Two radios on a robot's rear deck need a cover that also carries the firing box. Sixty a year, outdoors.

Datum: the deck's top, at the rear face of the reel case (x = 0, to the rear) and the inner face of the left side plate (y = 0, to the right).

- Side plates close both ends, at y = 0 and 85. Three 7 mm hexagon tie rods join them at x, z = (48, 107), (131, 107) and (131, 66).
- Two 12 mm square bars, 85 mm long, are screwed to the deck, centred at x = 11 and 132. The cover's walls stand against their outer faces and are glued to them, which holds the cover down; the bars' screws come up from under the deck.
- The radios fill x = 22 to 78 up to z = 60.
- The firing box, under 1 kg, sits on top with M4 screws at (29, 53) and (109, 53). Its cable comes down at (69, 45) through a 20 mm hole.
- An M4 earth screw goes into the rear wall at y = 57, z = 95.

The hull ends at x = 156.

The side plates already close the ends, so this needs to be no more than a strip bent twice into an upside-down U. I laser-cut it from 3 mm 5052, which bends well, and fold it with 4 mm inside radii. A milled or welded box would add work and gain nothing here.

The bars fix the walls' inner faces at x = 5 and 138, so the outside runs from 2 to 141 mm. That leaves 2 mm to the reel case and 15 mm to the end of the hull. The width is 85 mm, the length of the tie rods. I make it 117 mm high: the ceiling is then at 114 mm, about 3 mm above the upper rods.

The two M4 threads for the firing box are tapped straight into the roof, where 3 mm gives just over four turns, enough for a load under 1 kg. The earth screw has the same thread in the rear wall. With a side plate off, the radios are in reach.

The model, in build123d:

```python
"""Equipment box. x and y run from the robot's middle, z from the deck's top: the brief's x = 0 lies at x = 210 here, and its y = 0 at y = -57."""

from functools import cache
from build123d import *

X = Vector(1, 0, 0)
Z = Vector(0, 0, 1)
BEND_R = {2: 2, 3: 4, 4: 5}  # inside radius by sheet thickness
BOX_FRONT, BOX_BACK, BOX_H, BOX_NEAR, BOX_W, BOX_T = 212, 351, 117, -57, 85, 3
BOX_FOLD = [(BOX_FRONT + 1.5, 0), (BOX_FRONT + 1.5, BOX_H - 1.5), (BOX_BACK - 1.5, BOX_H - 1.5), (BOX_BACK - 1.5, 0)]
BOX_EARTH = (0, 95)
FIRING_AT = (279, -12)
FIRING_FEET = [(-40, 8), (40, 8)]
UP_FROM = (Align.CENTER, Align.CENTER, Align.MIN)


def at_x(spots, x):
    return [(x, y, z) for y, z in spots]


def at_z(spots, z):
    return [(x, y, z) for x, y in spots]


def rods(points, way, d, length, mode=Mode.ADD):
    with Locations(*[Plane(p, z_dir=way).location for p in points]):
        Cylinder(d / 2, length, align=UP_FROM, mode=mode)


def holes(points, way, d, depth):
    rods(points, way, d, depth, Mode.SUBTRACT)


def outline(points, r=0):
    face = Face(Wire.make_polygon([(u, v, 0) for u, v in points]))
    face = face if face.normal_at().Z > 0 else Face(Wire.make_polygon([(u, v, 0) for u, v in points[::-1]]))
    return face.fillet_2d(r, face.vertices()) if r else face


def fold(line, t, limits, plane):
    """Sheet of thickness t, bent along a middle line in the plane, between limits along the plane's normal."""
    points = [Vector(u, v) for u, v in line]
    normals = [Z.cross(b - a).normalized() for a, b in zip(points, points[1:])]
    mitres = [(a + b) / (1 + a.dot(b)) for a, b in zip(normals[:1] + normals, normals + normals[-1:])]
    left, right = ([p + m * s * t / 2 for p, m in zip(points, mitres)] for s in (1, -1))
    face = outline([(p.X, p.Y) for p in left + right[::-1]])
    for k in range(1, len(points) - 1):
        inner, outer = (left[k], right[k]) if normals[k - 1].cross(normals[k]).Z > 0 else (right[k], left[k])
        for corner, r in ((inner, BEND_R[t]), (outer, BEND_R[t] + t)):
            face = face.fillet_2d(r, [face.vertices().sort_by_distance(corner)[0]])
    extrude(plane.offset(limits[0]) * face, limits[1] - limits[0], dir=plane.z_dir)


def firing_feet():
    return [(FIRING_AT[0] + x, FIRING_AT[1] + y) for x, y in FIRING_FEET]


@cache
def make_equipment_box():
    with BuildPart() as box:
        fold(BOX_FOLD, BOX_T, (-BOX_NEAR - BOX_W, -BOX_NEAR), Plane.XZ)
        holes(at_z(firing_feet(), BOX_H), -Z, 4, BOX_T)
        holes(at_z([FIRING_AT], BOX_H), -Z, 20, BOX_T)
        holes(at_x([BOX_EARTH], BOX_BACK), -X, 4, BOX_T)
    return box.part


result = make_equipment_box()
```
